A gripper has two jaws that close on a centre plane, and each needs one of these to reach the part. Count height from the jaw's floor, on which it stands.

Behind it the jaw has a lug, 20 wide, 17 high and 4 thick, with two 3.4 mm holes at height 8, 11 mm apart. M3 × 8 button screws come through from the back. With the jaws closed, the lug's face is 6 mm from the centre plane; 1 mm of that belongs to a bonded rubber pad. Above the lug, give the pad at least 20 mm of flat height, free of screws.

The tips must enter tray pockets 20 mm wide to a depth of 10 mm. Grip force is 130 N, at worst 3 mm from the tip, and the tip should not give by more than 0.1 mm. Parts are slightly oily. We make 4,000 a year.

Room between lug and centre plane fixes the thickness at 5 mm. The question is whether that is stiff enough.

At a length of 42 mm, the grip force acts 22 mm above the lug. It bends the 20 × 5 mm section to 130 × 22 / 83 = 34 MPa, and the tip gives about 0.06 mm, with the bend between lug edge and screws. Plain 6061-T6 is ample.

The lug's upper edge acts as a pivot, so the screws 9 mm below it share 130 × 22 / 9 = 320 N. Each has 4 mm of thread in the finger, in holes tapped right through. They lie below the pad's area, which leaves 25 mm clear above the lug.

From there the sides taper from 20 to 15 mm. Ten millimetres from the tip the finger is 17 mm wide and enters the pocket easily. Tip corners have a 2 mm radius.

It is milled from flat bar, faced to thickness and anodised.

CAD program (FreeCAD, mm):

```python
"""Finger. Lies flat: y runs from the root to the tip, and its top carries the pad."""

import FreeCAD as App
import Part
from FreeCAD import Vector

FINGER = (20, 5, 42)  # wide, thick, long
FINGER_TIP = 15
FINGER_SCREWS = (11, 8)  # apart, from the root
JAW_LUG = (4, 17)  # thick, long

wide, thick, long = FINGER
outline = Part.makePolygon([
    Vector(-wide / 2, 0, 0),
    Vector(wide / 2, 0, 0),
    Vector(wide / 2, JAW_LUG[1], 0),
    Vector(FINGER_TIP / 2, long, 0),
    Vector(-FINGER_TIP / 2, long, 0),
    Vector(-wide / 2, JAW_LUG[1], 0),
    Vector(-wide / 2, 0, 0),
])
finger = Part.Face(outline).extrude(Vector(0, 0, thick))

tip_corners = [e for e in finger.Edges
               if abs(e.CenterOfMass.y - long) < 0.01 and abs(e.CenterOfMass.z - thick / 2) < 0.01]
finger = finger.makeFillet(2, tip_corners)

for x in (-FINGER_SCREWS[0] / 2, FINGER_SCREWS[0] / 2):
    finger = finger.cut(Part.makeCylinder(1.5, thick + 2, Vector(x, FINGER_SCREWS[1], -1)))

result = finger
Part.show(result)
```
